- Encloses a band saw's blade between a fixed hood under the table and the table's opening. It stays still while the table tilts.
- Datum: the point where the blade meets the table's face; x right, y to the rear, z up.
- Blade: 0.5 thick across x, up to 19 wide along y. It is put in and taken out from the front.
- The hood's flat top is at z = -61, with M4 threads at x = ±15, y = 0.
- The table's opening is 60 (x) by 38 (y). A round insert closes it down to z = -4.
- The table tilts about the y axis at the datum, 45 degrees down to the right and 5 degrees the other way.
- Load: only sawdust and a stray touch of the blade.
- Yearly need: 1,500.

A stray touch must not hurt the blade, so the sheath is plastic: ABS, injection moulded with 0.5 degrees of draft.

It is an upright sleeve, 13 x 32 mm outside and 6 x 25 mm inside at the foot, which gives even 3.5 mm walls. The blade has 2.7 mm of air on each side at the foot and 2.3 mm at the top. A slit along the front, 4 mm wide at the foot and 3 mm at the top, lets it slide in with the sheath in place.

The sleeve rises to z = -5.5, just under the insert. At 45 degrees the insert's underside would sweep through its top right corner, so that corner is cut at 45 degrees from x = -2. This leaves 1.3 mm.

The foot is 44 x 32 x 3 mm, with two 4.5 mm screw holes. Two 3 mm ribs brace the tall sleeve on it and leave the screw heads free between them.

CAD program (OpenSCAD, mm):

```openscad
// Blade sheath. Stands on the lower guard and closes round the blade up into the table's throat, at every tilt; the blade leaves forward by its slit.

$fn = 96;
eps = 0.01;

CLEAR = 4.5;  // M4 clearance hole
HOOD_TOP = -61;
SHEATH_W = 13;
SHEATH_D = 32;
SHEATH_TOP = -5.5;
SHEATH_BEVEL = -2;  // the bevel clears the insert at 45 degrees
SHEATH_DRAFT = 0.5;
SHEATH_BORE = [6, 25];
SHEATH_SLIT = 4;
SHEATH_FOOT = 44;
SHEATH_T = 3;
SHEATH_RIB_Y = 10;
SHEATH_SCREWS = [[-15, 0], [15, 0]];

toe = SHEATH_FOOT / 2 - 1;
sole = HOOD_TOP + SHEATH_T;

function inset(h) = h * tan(SHEATH_DRAFT);

// A rounded block that has its full size at a and narrows toward b.
module tapered(w, d, r, a, b) {
    hull()
        for (x = [r - w / 2, w / 2 - r], y = [r - d / 2, d / 2 - r])
            translate([x, y, a])
                cylinder(h = b - a, r1 = r, r2 = r - inset(b - a));
}

// A profile in x and z, extruded to both sides of y = 0.
module across_y(points) {
    rotate([90, 0, 0])
        linear_extrude(2 * SHEATH_D, center = true)
            polygon(points);
}

module ribs() {
    h = SHEATH_TOP - sole + eps;
    intersection() {
        for (i = [-1, 1])
            translate([0, i * SHEATH_RIB_Y, sole - eps])
                linear_extrude(h, scale = [1 - 2 * inset(h) / SHEATH_FOOT, 1 - 2 * inset(h) / SHEATH_T])
                    square([SHEATH_FOOT, SHEATH_T], center = true);
        across_y([
            [-toe, sole - 1], [toe, sole - 1], [toe, sole],
            [SHEATH_BORE[0] / 2, sole / 2],
            [1.5 - SHEATH_W / 2, SHEATH_TOP - 1],
            [-toe, sole]
        ]);
    }
}

// One side of the slit, thickening upward by the draft.
module jaw() {
    lip = SHEATH_SLIT / 2;
    deep = SHEATH_BORE[1] / 2;
    a = HOOD_TOP - 2 * eps;
    h = SHEATH_TOP + 2 * eps - a;
    hull()
        for (p = [[lip, -SHEATH_D], [lip, -deep - 1], [lip + 2, -deep + 1], [lip + 2, -SHEATH_D]])
            translate([p[0], p[1], a])
                cylinder(h = h, r1 = 0, r2 = inset(h));
}

// The blade's room in the sheath, and the slit before it.
module sheath_core() {
    front = -SHEATH_D / 2 - 5;
    back = SHEATH_BORE[1] / 2;
    difference() {
        translate([0, (front + back) / 2, 0])
            tapered(SHEATH_BORE[0], back - front, 1, HOOD_TOP - eps, SHEATH_TOP + eps);
        jaw();
        mirror([1, 0, 0]) jaw();
    }
}

difference() {
    union() {
        ribs();
        tapered(SHEATH_FOOT, SHEATH_D, 3, HOOD_TOP, sole);
        tapered(SHEATH_W, SHEATH_D, 2, HOOD_TOP, SHEATH_TOP);
    }
    sheath_core();
    across_y([
        [SHEATH_BEVEL - eps, SHEATH_TOP + eps],
        [SHEATH_BEVEL + SHEATH_W, SHEATH_TOP - SHEATH_W],
        [SHEATH_BEVEL + SHEATH_W, SHEATH_TOP + eps]
    ]);
    for (p = SHEATH_SCREWS)
        translate([p[0], p[1], HOOD_TOP - eps])
            cylinder(h = SHEATH_T + 2 * eps, d = CLEAR);
}
```
